- Top of a back-worn strut; a spring-driven arm lever turns on it. Datum: hinge axis and the strut's middle plane.
- Below: a tube, 16 x 10 mm inside, starts 106 mm under the axis. An M4 screw enters from the spine side at 139 mm, a 2.9 mm screw passes front to back at 124.
- Lever: cheeks 12 mm either side of the plane, on two separate sleeves. Each sleeve has a 90° cone, 7.6 mm across, and an M5 screw.
- The lever's cable crosses the hinge axis, up to 5 mm either side of the plane. Lower down, its fittings reach 7.2 mm.
- Lower stop: a radial face 39° below horizontal, outward, out to 17 mm radius.
- Upper stop: two rubbery wedges, 10 mm wide, from 10.3 mm off the plane, 18 to 48.5 mm below the axis.
- Loads: 191 N at the hinge. In a rare catch, about 60 N m on the wedges and 72 at the tube's mouth.
- 4,000 a year; plain two-part tools.

Ears, channel, wedge pockets and spigot in one piece suit die-casting in A380. Every hollow opens toward the spine, so one core forms them all without slides. Only the holes are drilled and tapped afterwards.

The cable rules out a through pin. Each ear, 5.5 mm thick, is instead tapped M5 and countersunk for its own sleeve, and leaves 12 mm between the two.

The rare catch sizes the foot. The side flanges thicken from about 2.6 to 5 mm toward the tube. The spigot is 15.7 x 9.7 mm and solid for its first 12 mm; below that it is cored out, up to a solid end for the M4 thread. At its root, 72,000 / (15.7² x 9.7 / 6) = 181 MPa, above A380's proof stress of about 160. The plastic moment is 96 N m, so with a rounded root it may set slightly but shouldn't break. That needs a test. In a sharp corner, on the side that a catch puts in tension, the casting could crack first, so the root has a 1 mm radius on its outer side and both flanks. The tube's designer is asked for a 1 mm chamfer inside the mouth on the same three sides; against a square mouth the head would stand about 0.3 mm off the tube. The spine side, which a catch puts in compression, has a ledge of only 0.65 mm and stays sharp. The tube's wall stays square there too, as the head rests on it.

The part in build123d (millimetres):

```python
"""Hinge head. Each ear is tapped and countersunk for its own half of the hinge, so that the cable can pass between them through the hinge's axis.
The origin is on the hinge axis, in the strut's middle plane; x points outward, away from the spine, y up the strut, and z along the hinge axis."""

from math import cos, hypot, radians, sin, tan
from build123d import *

TUBE_W = 19
TUBE_T = 13
TUBE_WALL = 1.5
TUBE_TOP = -106
TUBE_SCREW_CLEAR_D, LEAD_IN = 3.4, 0.6
EAR_R, EAR_FOOT = 11, -14
EAR_IN, EAR_OUT, HEAD_HALF, CHANNEL_HALF = 6, 11.5, 10.2, 7.6
CHANNEL_ROWS = [(TUBE_TOP + 5, 5), (-62, CHANNEL_HALF)]  # height, half width: below the tail's reach the flanges thicken toward the spigot
SPIGOT_FOOT, SPIGOT_PLAY, SPIGOT_WALL, SPIGOT_BOSS, SPIGOT_ROOT = -144, 0.3, 3, 10, 12
ROOT_R = 1  # where the spigot meets the head, on all sides but the spine's; the tube's mouth needs a chamfer to clear it
LUG_SCREW_Y = -139
LUG_THREAD = 4
STOP_ANGLE, STOP_R = -39, 17  # the shoulder on which the lever parks
HEAD_NECK = [(-5, -9), (-5, -15), (-3.4, -24), (-3.4, -30), (-8, -56)]
HEAD_RECESS = [(-5, -71), (-5, -92), (-8.5, TUBE_TOP)]  # room for the fork at the cable's lower end when the lever is on its lower stop
HEAD_OUTER = [(11, TUBE_TOP + 0.3), (16, -62), (16, -49), (14, -16)]
HEAD_BACK_T, GRIP_FIRST, GRIP_PITCH, GRIP_COUNT, GRIP_R, GRIP_DEPTH = 3.6, -20, 4.5, 7, 1.7, 0.9
HINGE_THREAD = 5
HINGE_SINK_D = 7.6
BUMPER_T = 10
BUMPER_FOOT = [(11.5, -48.5), (10, -18)]
POCKET_MOUTH, POCKET_TOP, POCKET_WALL, POCKET_Z = 1.5, -17, 1.8, 10.3
COVER_TUBE_SCREW = (0, -124)


def polar(radius, angle):
    return radius * cos(radians(angle)), radius * sin(radians(angle))


def between(rows, at, column):
    """A column of rows, read off at a value of their first column."""
    a, b = next(((a, b) for a, b in zip(rows, rows[1:]) if at <= b[0]), rows[-2:])
    return a[column] + (b[column] - a[column]) * (at - a[0]) / (b[0] - a[0])


def inset(points, by):
    """An anticlockwise polygon with its edges moved inward, all alike or each by its own distance."""
    by = by if isinstance(by, list) else [by] * len(points)
    lines = []
    for (x0, y0), (x1, y1), d in zip(points, points[1:] + points[:1], by):
        length = hypot(x1 - x0, y1 - y0)
        nx, ny = (y0 - y1) / length, (x1 - x0) / length
        lines.append((nx, ny, nx * x0 + ny * y0 + d))
    return [((c * e - b * f) / (a * e - b * d), (a * f - c * d) / (a * e - b * d)) for (a, b, c), (d, e, f) in zip(lines[-1:] + lines, lines)]


def oblong(x0, x1, y0, y1):
    return [(x0, y0), (x1, y0), (x1, y1), (x0, y1)]


def drafted(*levels, plane=Plane.XY):
    """A solid with flat, sloping sides through polygons, given as (height, points)."""
    return Solid.make_loft([Wire.make_polygon([plane.from_local_coords((x, y, z)) for x, y in points]) for z, points in levels], ruled=True)


def peg(at, d, z0, z1, draft=0.6, plane=Plane.XY):
    """A boss or core pin: d across at z0, and narrower by its draft toward z1."""
    seat = Plane(plane.from_local_coords((*at, z0)), z_dir=plane.z_dir * (1 if z1 > z0 else -1))
    length = abs(z1 - z0)
    return Solid.make_cone(d / 2, d / 2 - length * tan(radians(draft)), length, seat) if draft else Solid.make_cylinder(d / 2, length, seat)


SPIGOT_X, SPIGOT_Z = (size / 2 - TUBE_WALL - SPIGOT_PLAY / 2 for size in (TUBE_W, TUBE_T))
HEAD_INNER = [*HEAD_NECK, *HEAD_RECESS]
POCKET_FOOT, POCKET_HALF = BUMPER_FOOT[0][1] - POCKET_WALL, POCKET_Z + BUMPER_T + POCKET_WALL + 0.3
LUG_HOLE = [(LUG_THREAD, 11), (3.3, 2 * SPIGOT_X + 1)]  # tapped and drilled: diameter, depth


def head_section(body, ear, taper):
    """The head, or its channel, seen from the spine: the half widths up its body and at its ears."""
    half = [*body, (EAR_FOOT - taper, body[-1][1]), (EAR_FOOT, ear), (15, ear)]
    return [(y, -z) for y, z in half] + half[::-1]


def head_pockets():
    """The channel into which tail and cable swing, the hollow of the spigot, and the cored lead of its screw hole; all open toward the spine."""
    floor = [(x - HEAD_BACK_T, y) for x, y in HEAD_OUTER]
    section = head_section(CHANNEL_ROWS, EAR_IN, 4)
    channel = drafted((-14, inset(section, -0.2)), (14, inset(section, 0.55)), plane=Plane.YZ)
    depth = [(-20, floor[0][1]), *floor, (floor[-1][0], -6), (STOP_R, -6), (STOP_R, 20), (-20, 20)]
    hollow = oblong(SPIGOT_FOOT + SPIGOT_BOSS, TUBE_TOP - SPIGOT_ROOT, SPIGOT_WALL - SPIGOT_Z, SPIGOT_Z - SPIGOT_WALL)
    return [channel & drafted((-10, depth), (10, depth)),
            drafted((-SPIGOT_X - 4, inset(hollow, -0.2)), (SPIGOT_X - 4.5, inset(hollow, 0.2)), plane=Plane.YZ),
            peg((LUG_SCREW_Y, 0), 3.1, -SPIGOT_X - 1, 1, 1.5, Plane.YZ)]


def bumper_room():
    """The inside of both bumpers' pockets, open toward the spine and upward."""
    section = oblong(BUMPER_FOOT[0][1], POCKET_TOP, -POCKET_Z - BUMPER_T, POCKET_Z + BUMPER_T)
    floor = [(-20, POCKET_FOOT), *((between([(y, x) for x, y in BUMPER_FOOT], y, 1), y) for y in (POCKET_FOOT, 0)), (-20, 0)]
    return drafted((-14, inset(section, [-0.6, 0, -0.6, -0.6])), (BUMPER_FOOT[0][0] + 1, section), plane=Plane.YZ) & drafted((-30, floor), (30, floor))


def head_width():
    """The head's body and ears, the lands on which the bumpers lie, and the walls of their pockets."""
    section = head_section([(TUBE_TOP - 5, HEAD_HALF)], EAR_OUT, EAR_OUT - HEAD_HALF)
    land, box = (oblong(POCKET_FOOT, POCKET_TOP, -half, half) for half in (POCKET_Z, POCKET_HALF))
    with BuildPart() as width:
        add(drafted((POCKET_MOUTH, box), (17, inset(box, 0.3)), plane=Plane.YZ))
        add(bumper_room(), mode=Mode.SUBTRACT)
        add(drafted((-8, inset(land, [0.1, 0.4, 0.1, 0.4])), (BUMPER_FOOT[0][0] + 1, inset(land, [-0.08, 0.4, -0.08, 0.4])), plane=Plane.YZ))
        add(drafted((-14, inset(section, -0.03)), (17, inset(section, 0.27)), plane=Plane.YZ))
    return width.part


def root_radius(side, face):
    """The radius at the spigot's root, in flats that keep within 0.01 mm of it: distance from the middle, and height."""
    return [(side + ROOT_R - x, face - ROOT_R + y) for x, y in (polar(ROOT_R, a) for a in range(0, 91, 10))]


def hinge_head_casting():
    with BuildPart() as head:
        with BuildSketch():
            Circle(EAR_R)
            Polygon((0, 0), *HEAD_INNER, *HEAD_OUTER, polar(STOP_R, STOP_ANGLE), align=None)
            grips = [GRIP_FIRST - k * GRIP_PITCH for k in range(GRIP_COUNT)]
            with Locations(*[(between([(y, x) for x, y in HEAD_OUTER[2:]], y, 1) + GRIP_R - GRIP_DEPTH, y) for y in grips]):
                Circle(GRIP_R, mode=Mode.SUBTRACT)
        extrude(amount=POCKET_HALF + 1, both=True)
        add(head_width(), mode=Mode.INTERSECT)
        # The head's underside rises by 0.3 toward the outside, and the root's radius ends just within it
        flank = [(y, z) for z, y in root_radius(SPIGOT_Z, TUBE_TOP + 0.15)]
        half = [(SPIGOT_FOOT, SPIGOT_Z - LEAD_IN), (SPIGOT_FOOT + 2 * LEAD_IN, SPIGOT_Z), *flank, (TUBE_TOP + 1, SPIGOT_Z + 2 * ROOT_R)]
        spigot = [(y, -z) for y, z in half] + half[::-1]
        nose = [(-TUBE_W, SPIGOT_FOOT - 1), (SPIGOT_X - 3 * LEAD_IN, SPIGOT_FOOT - 1), (SPIGOT_X, SPIGOT_FOOT + 2), *root_radius(SPIGOT_X, TUBE_TOP + 0.3), (SPIGOT_X + ROOT_R, 0), (-TUBE_W, 0)]
        add(drafted((-SPIGOT_X, spigot), (SPIGOT_X + 2 * ROOT_R, inset(spigot, 0.17)), plane=Plane.YZ) & drafted((-10, nose), (10, nose)))
        add(head_pockets(), mode=Mode.SUBTRACT)
    return head.part


with BuildPart() as head:
    add(hinge_head_casting())
    add([peg((0, 0), HINGE_THREAD, -EAR_OUT, EAR_OUT, 0), peg(COVER_TUBE_SCREW, TUBE_SCREW_CLEAR_D, -TUBE_T, TUBE_T, 0)], mode=Mode.SUBTRACT)
    add([peg((0, 0), HINGE_SINK_D, ear * EAR_OUT, ear * (EAR_OUT - 2), 45) for ear in (1, -1)], mode=Mode.SUBTRACT)
    add([peg((LUG_SCREW_Y, 0), d, -SPIGOT_X, depth - SPIGOT_X, 0, Plane.YZ) for d, depth in LUG_HOLE], mode=Mode.SUBTRACT)

result = head.part
```
